- Drives a robot's arm through a slipping clutch. Distances run outward along the axis from the gearmotor's face.
- Motor shaft: 8 mm, 22 long, with a 3 mm key from 4.5 to 14.3 whose top lies 5.2 from the axis.
- Two 15 x 32 x 9 bearings start at 17 and 66, with a spacer between their inner rings.
- Round the shaft: the motor's pilot reaches to 2.5. A circlip in the bearings' housing, from 75 to 76.2, leaves 22.9 mm. The housing ends at 77.8, but for a lug with a bore of 34 that runs on to 90.2.
- The arm's plate is 6.35 thick, centred at 87, with a 15 mm bore. It turns on the shaft when the clutch slips.
- Friction discs of 32 x 1.5, bore 15.8, lie on both sides of it. Outside them come a 3 mm pressure plate that must turn with the shaft, 9.1 mm of disc springs with a 14.2 bore, and two M14 x 1.5 nuts of 7 mm.
- The arm's cover leaves room to 122.
- Loads: 10 N·m at slip, 2,000 N of clamping, 14.3 N·m of bending from a pull on the hand.
- Need: 600 a year.

Everything lies round one axis, so the shaft is turned from C45, which also takes the key's pressure. At 10 N·m the key carries 2,500 N on about 12 mm², or 210 MPa. The keyway ends blind in the bore, with no run-out for a broach, so it is spark-eroded.

From the motor's end it has an 8 mm keyed bore, 24 mm deep, and two ground seats of 15.01 mm. Between them it is relieved to 14.7 mm, so a bearing is pressed only over the seats, and only they are ground. A circlip groove at the inner bearing and a 19 mm collar at the outer one hold it lengthwise.

A 32 mm flange, 3.5 mm thick, is the clutch's fixed face. Beyond it a 14.9 mm register carries the arm's plate. Bending there gives 14,300 x 32 / (π x 14.9³) = 44 MPa. Then follows the M14 x 1.5 thread with two flats, 12 mm apart, which make the pressure plate turn with the shaft. It ends 1 mm past the second nut, 119 mm from the motor's face, inside the cover.

CAD program (build123d, mm):

```python
"""Shoulder shaft. z = 0 is its motor end, 3 mm out from the gearmotor's face, and z runs outward.
POST_OUT, SHAFT_END and the places that end in _X are measured from the robot's middle."""

import math
from collections import namedtuple
from build123d import *

PLATE = 4.76
SHEET = 3.04
LEAD_IN = 0.5
Bearing = namedtuple("Bearing", "bore outside width")
Clip = namedtuple("Clip", "groove width thickness rim lug")  # DIN 471 and DIN 472 circlips; the rim is at their mean width
B6002 = Bearing(15, 32, 9)
SHAFT_CLIP = {15: Clip(14.3, 1.1, 1, 19.5, 3.6), 20: Clip(19, 1.3, 1.2, 23.4, 4), 30: Clip(28.6, 1.6, 1.5, 33.6, 5)}
BORE_CLIP = {32: Clip(33.7, 1.3, 1.2, 27, 5.4), 42: Clip(44.5, 1.85, 1.75, 36.5, 5.9)}
CLIP_LAND = 1.5
SEAT_FIT = 0.01
Gearmotor = namedtuple("Gearmotor", "flange flange_t holes screw pilot shaft shaft_l key key_top gearbox motor encoder brake", defaults=[None])
POST_X = 110
POST_W = 20
POST_OUT = POST_X + POST_W / 2
ARM_X = 207
SPINE_T = 6.35
SHOULDER_MOTOR = Gearmotor(50, 5, 40, 4, 25, 8, 22, 3, 5.4, (42, 46), (42, 43), (36, 10))  # DIN 6885 key 3 x 3
HOUSING_X = POST_OUT + PLATE
HOUSING_L = 73
SHOULDER_SPACER, SHAFT_RELIEF = 40, 14.7
SHOULDER_SEAT = CLIP_LAND + BORE_CLIP[32].width + 2 * B6002.width + SHOULDER_SPACER
SHAFT_X, SHAFT_COLLAR, SHAFT_KEYED, SHAFT_BORE_L = 123, 19, 12, 24
CLUTCH_D, FRICTION_T, CLUTCH_FLANGE_T, DISC_SPRING_H, DISC_SPRINGS = 32, 1.5, 3.5, 1.82, 5
CLUTCH_THREAD = 14
CLUTCH_FLATS = 12
CLUTCH_NUT_T = 7
PRESSURE_X = ARM_X + SPINE_T / 2 + FRICTION_T
CLUTCH_NUT_X = PRESSURE_X + SHEET + DISC_SPRINGS * DISC_SPRING_H
SHAFT_END = CLUTCH_NUT_X + 2 * CLUTCH_NUT_T + 1


def pad(width, depth, low, high, at=((0, 0),), corner=0, plane=Plane.XY, mode=Mode.ADD):
    """A rectangle at each point of the plane, extruded from low to high."""
    with BuildSketch(plane.offset(low)) as outline:
        with Locations(*at):
            RectangleRounded(width, depth, corner) if corner else Rectangle(width, depth)
    extrude(outline.sketch, high - low, dir=plane.z_dir, mode=mode)


def stepped(start, *steps, bore=False, lead_in=LEAD_IN):
    """The (r, z) line of a shaft or bore from start through steps of (diameter, end), with a lead-in at each edge."""
    line, way = [], 1 if bore else -1
    for k, (d, end) in enumerate(steps):
        r, begin = d / 2, steps[k - 1][1] if k else start
        breaks = [min(lead_in, abs(steps[j][0] - d) / 4) * ((steps[j][0] - d) * way > 0) if 0 <= j < len(steps) else lead_in for j in (k - 1, k + 1)]
        line += [(r + way * breaks[0], begin), (r, begin + breaks[0])] if breaks[0] else [(r, begin)]
        line += [(r, end - breaks[1]), (r + way * breaks[1], end)] if breaks[1] else [(r, end)]
    return line


def turned(outside, inside=None, mode=Mode.ADD):
    """What lies between two (r, z) lines, revolved about z."""
    inside = inside or [(0, outside[0][1]), (0, outside[-1][1])]
    with BuildSketch(Plane.XZ) as section:
        Polygon(*outside, *inside[::-1], align=None)
    revolve(section.sketch, Axis.Z, mode=mode)


def groove(seat, clip, z):
    """A circlip's groove from z upward, in a shaft or bore of that diameter."""
    near, far = sorted((clip.groove / 2, seat / 2 + math.copysign(1, seat - clip.groove)))
    turned([(far, z), (far, z + clip.width)], [(near, z), (near, z + clip.width)], Mode.SUBTRACT)


SHAFT_SEAT = HOUSING_X + HOUSING_L - SHOULDER_SEAT - SHAFT_X  # where the inner bearing begins
SHAFT_FACE = ARM_X - SPINE_T / 2 - FRICTION_T - SHAFT_X  # the clutch's fixed face
SHAFT_STEP = PRESSURE_X - FRICTION_T / 2 - SHAFT_X  # where the flats begin
SHAFT_OUTSIDE = stepped(0, (B6002.bore + SEAT_FIT, SHAFT_SEAT + 2 * B6002.width + SHOULDER_SPACER), (SHAFT_COLLAR, SHAFT_FACE - CLUTCH_FLANGE_T),
                        (CLUTCH_D, SHAFT_FACE), (14.9, SHAFT_STEP), (CLUTCH_THREAD, SHAFT_END - SHAFT_X))
SHAFT_GROOVE = (B6002.bore, SHAFT_CLIP[15], SHAFT_SEAT - SHAFT_CLIP[15].width)
SHAFT_WAIST = [(d / 2, SHAFT_SEAT + B6002.width + z) for d, z in (  # relieved between the two seats
    (B6002.bore + 0.4, 0), (SHAFT_RELIEF, 2), (SHAFT_RELIEF, SHOULDER_SPACER - 2), (B6002.bore + 0.4, SHOULDER_SPACER))]

with BuildPart() as shaft:
    turned(SHAFT_OUTSIDE)
    groove(*SHAFT_GROOVE)
    turned(SHAFT_WAIST[::3], SHAFT_WAIST[1:3], Mode.SUBTRACT)
    turned(stepped(0, (SHOULDER_MOTOR.shaft, SHAFT_BORE_L), bore=True)[:2] + [(SHOULDER_MOTOR.shaft / 2, SHAFT_BORE_L)], mode=Mode.SUBTRACT)
    pad(SHOULDER_MOTOR.key_top, SHOULDER_MOTOR.key, 0, SHAFT_KEYED, [(SHOULDER_MOTOR.key_top / 2, 0)], mode=Mode.SUBTRACT)
    pad(CLUTCH_D, 4, SHAFT_STEP, SHAFT_END - SHAFT_X, [(0, j * (CLUTCH_FLATS / 2 + 2)) for j in (1, -1)], mode=Mode.SUBTRACT)

result = shaft.part
```
